Design the inner half of a splint's knuckle pivot. It is pushed through from the skin side and is both the journal and the nut. From its bearing face outward, the stack is:

- a 0.5 mm acetal washer, 16 mm across
- a 2 mm plate with an 8 mm acetal bore
- the bore's 0.5 mm flange
- a 2 mm steel finger lever, which must turn with this part

The joint needs 0.15 mm of end play however hard the screw is tightened. The screw is M4, threaded from 1.5 to 6 mm below the lever's outer face. On the skin side only a foam spot, 16 mm across and 1.5 mm thick, separates it from the hand. Loads at a motor stall: 117 N sideways and about 1.1 N m of tilt. It works in sweat, unlubricated. 150 a year.

The end play has to be built in, so the journal carries its own shoulder. From flange to shoulder it is 3.15 mm: 3.0 mm of washer, plate and flange, plus 0.15 mm. The screw pulls the lever against that shoulder and cannot pinch the bearing.

Above the shoulder two flats, 6 mm apart and 1.8 mm high, key the lever. They end 0.2 mm below its outer face, so the head clamps the lever. Milling them leaves the shoulder as two ledges, each 0.95 mm wide.

The journal is 7.9 mm, for 0.1 mm of play in the bore. Tapped M4 right through, it sees 1100 / 45 = 24 MPa from the tilt. The flange is 16 mm across to match washer and foam, and only 1.2 mm thick to stay close to the hand; a 0.6 mm chamfer breaks its edge.

It is turned from 303, which machines well and runs dry on acetal.

The model, in CadQuery:

```python
"""Knuckle nut."""

import cadquery as cq

PLATE_T = 2
THREAD_D = 4
JOURNAL_D = 7.9
KEY_FLATS = 6
KEY_H = 1.8
FLANGE_D = 16
FLANGE_T = 1.2
FLANGE_CHAMFER = 0.6
LEAD_IN = 0.3
WASHER_T = 0.5
END_PLAY = 0.15
KNUCKLE_JOURNAL = PLATE_T + 2 * WASHER_T + END_PLAY


def nut_journal(length):
    return [(JOURNAL_D / 2 - LEAD_IN, length), (JOURNAL_D / 2, length - LEAD_IN)]


def pivot_nut(journal):
    """The flange bears on z = 0."""
    return (
        cq.Workplane("XZ")
        .polyline([(THREAD_D / 2, journal[0][1]), *journal, (FLANGE_D / 2, 0), (FLANGE_D / 2, FLANGE_CHAMFER - FLANGE_T),
                   (FLANGE_D / 2 - FLANGE_CHAMFER, -FLANGE_T), (THREAD_D / 2, -FLANGE_T)])
        .close()
        .revolve(360, (0, 0), (0, 1))
    )


key_cuts = (
    cq.Workplane("XY", origin=(0, 0, KNUCKLE_JOURNAL))
    .rarray(1, KEY_FLATS + JOURNAL_D, 1, 2)
    .rect(JOURNAL_D, JOURNAL_D)
    .extrude(KEY_H)
)

result = pivot_nut(nut_journal(KNUCKLE_JOURNAL + KEY_H) + [(JOURNAL_D / 2, 0)]).cut(key_cuts)
```
